The shaft lies across a robot leg's joint and carries one fork at each side. Its middle turns in two 7 x 14 x 5 mm ball bearings, in a bore 18 mm long between two end stops. Square to it, 27 mm to either side of the middle, sit the forks' pivot pins: 4.015 mm in diameter, pressed in, each with a 4.5 mm collar that must rest on the shaft 2.5 mm from its centre line. Each fork has a slot 8 mm wide, closed 13 mm from the pin, and swings 35° each way. A leg pulls with up to 20 N, shared by the two forks. Thirty a year.

The pins' collars need a flat seat, so from 18 mm outward the shaft is milled to 5 mm across. That also leaves 1.5 mm to each side of the fork's slot. Between the bearings a 9 mm collar, 7.8 mm long, sets their spacing; in the 18 mm bore that gives 0.2 mm of end float.

The seats are 7.005 mm for a light press. Beyond them the shaft drops to 6.9 mm, so the bearings slide over the ends and press only where they sit. Total length is 63 mm, which leaves 4.5 mm past each pin.

Stress doesn't decide the size: 10 N at 18 mm from the bearing is 180 N mm, under 6 MPa. The 4 mm holes do, with 1.45 mm of metal beside them at mid-depth and about 0.4 mm at the flats. I choose 6061 because it yields a little under pressed pins and doesn't crack. It is turned from both ends, then milled and drilled. The pin holes are drilled undersize and reamed to 4 mm H7: the press is only 0.015 mm, and a drill alone can cut wider than that.

The part in OpenSCAD (millimetres):

```openscad
// Cross shaft.

$fn = 96;

FOURBAR_W = 45;
EYE_D = 9;
PIVOT_Y = (FOURBAR_W + EYE_D) / 2;
END_FLOAT = 0.2;  // keeps the tolerances of a housing from loading its two bearings against each other
LEAD_IN = 0.3;
BARREL_BEARING = [7, 14, 5, 9.3];
SHAFT_PRESS = 0.005;
BARREL_L = 21;
CAP_T = 1.5;
BARREL_TOP = BARREL_L / 2 - CAP_T;
CROSS_L = 63;
CROSS_COLLAR_D = 9;
CROSS_FLATS = 5;
CROSS_FLAT_FROM = 18;
CROSS_COLLAR_L = 2 * (BARREL_TOP - BARREL_BEARING[2]) - END_FLOAT;
CROSS_SEAT_D = BARREL_BEARING[0] + SHAFT_PRESS;
CROSS_END_D = 6.9;  // the bearings slide over the ends to their seats
PIN_HOLE_D = 4;
eps = 1;

module chamfered_rod(d, l, c) {
    hull() {
        cylinder(d = d, h = l - 2 * c, center = true);
        cylinder(d = d - 2 * c, h = l, center = true);
    }
}

module cross_shaft() {
    difference() {
        union() {
            chamfered_rod(CROSS_END_D, CROSS_L, LEAD_IN);
            cylinder(d = CROSS_SEAT_D, h = 2 * BARREL_TOP, center = true);
            cylinder(d = CROSS_COLLAR_D, h = CROSS_COLLAR_L, center = true);
        }
        for (end = [0, 1]) mirror([0, 0, end]) {
            for (side = [0, 1]) mirror([side, 0, 0])
                translate([CROSS_FLATS / 2, -CROSS_COLLAR_D / 2, CROSS_FLAT_FROM])
                    cube([CROSS_FLATS / 2, CROSS_COLLAR_D, CROSS_L - CROSS_FLAT_FROM]);
            translate([0, 0, PIVOT_Y])
                rotate([0, 90, 0])
                    cylinder(d = PIN_HOLE_D, h = CROSS_FLATS + 2 * eps, center = true);
        }
    }
}

cross_shaft();
```
